- Two wheel gearmotors of about 1 kg each lie back to back across a mower's tub. Each hangs from a flange at its outer end; this part steadies both inner ends against shocks.
- Datum: tub floor, midway between the motors; x along their axis, y aft, z up; mm.
- Motor axis: z 26.2. Each tail is a cone, Ø36 at its end (x ±22) and Ø38 at x ±30.
- The motors slide in from outside along x, after this part is in place.
- Floor: flat from y −19 to 21, with pilot holes for 4.2 mm screws at x ±12, y 0.
- A circuit board lies above at z 53.
- Dry, closed box. 8,000 a year.

Since the motors arrive last and endways, each tail needs a plain round hole rather than a clamp. A channel does this with one piece: a base on the floor and two upright legs, 52 mm apart over their outer faces.

The holes are 37.6 mm. Where a tail passes the leg's outer face it measures 37 mm, so it has 0.3 mm of play all round, and its cone guides it in. The flange still locates the motor; the bracket only catches the tail.

Galvanised steel 1.5 mm thick is blanked with its holes, and both legs are then bent up. A ring 4.7 mm wide surrounds each hole. The legs end at 49.7 mm, under the board. The base is 36 mm wide to stay on the flat floor, and both screws are reached from above between the legs.

The model, in FreeCAD:

```python
"""Motor bracket. A channel; z = 0 is its underside."""

import math

import FreeCAD as App
import Part
from FreeCAD import Vector

AXLE_Z = 112
CLEAR = 4.6
TUB_WALL = 3.8
AXLE_FLOOR_Z = 82
BRACKET = dict(x=26, wide=47, foot=36, t=1.5, bend=1.5, hole=37.6, screws=[(12, 0), (-12, 0)])  # carries the tails of both gearmotors


def trough(half, bottom, top, reach, radius):
    """A block along y, with its two long bottom edges rounded."""
    block = Part.makeBox(2 * half, 2 * reach, top - bottom, Vector(-half, -reach, bottom))
    edges = [
        e for e in block.Edges
        if abs(e.CenterOfMass.z - bottom) < 0.01 and abs(abs(e.CenterOfMass.x) - half) < 0.01
    ]
    return block.makeFillet(radius, edges)


x, r, t, bend = BRACKET["x"], BRACKET["wide"] / 2, BRACKET["t"], BRACKET["bend"]
axis = AXLE_Z - AXLE_FLOOR_Z - TUB_WALL

# The bent sheet, a little larger than the outline that trims it
top, reach = axis + r + 1, r + 1
channel = trough(x, 0, top, reach, t + bend).cut(trough(x - t, t, top, reach, bend))

# The outline seen along x: a round head on a straight foot
foot = BRACKET["foot"] / 2
shoulder = axis - math.sqrt(r**2 - foot**2)
left, right = Vector(-2 * x, -foot, shoulder), Vector(-2 * x, foot, shoulder)
low_left, low_right = Vector(-2 * x, -foot, -t), Vector(-2 * x, foot, -t)
outline = Part.Wire([
    Part.Arc(left, Vector(-2 * x, 0, axis + r), right).toShape(),
    Part.LineSegment(right, low_right).toShape(),
    Part.LineSegment(low_right, low_left).toShape(),
    Part.LineSegment(low_left, left).toShape(),
])
bracket = channel.common(Part.Face(outline).extrude(Vector(4 * x, 0, 0)))

holes = [Part.makeCylinder(BRACKET["hole"] / 2, 4 * x, Vector(-2 * x, 0, axis), Vector(1, 0, 0))]
for sx, sy in BRACKET["screws"]:
    holes.append(Part.makeCylinder(CLEAR / 2, 3 * t, Vector(sx, sy, -t)))

result = bracket.cut(holes).removeSplitter()
Part.show(result)
```
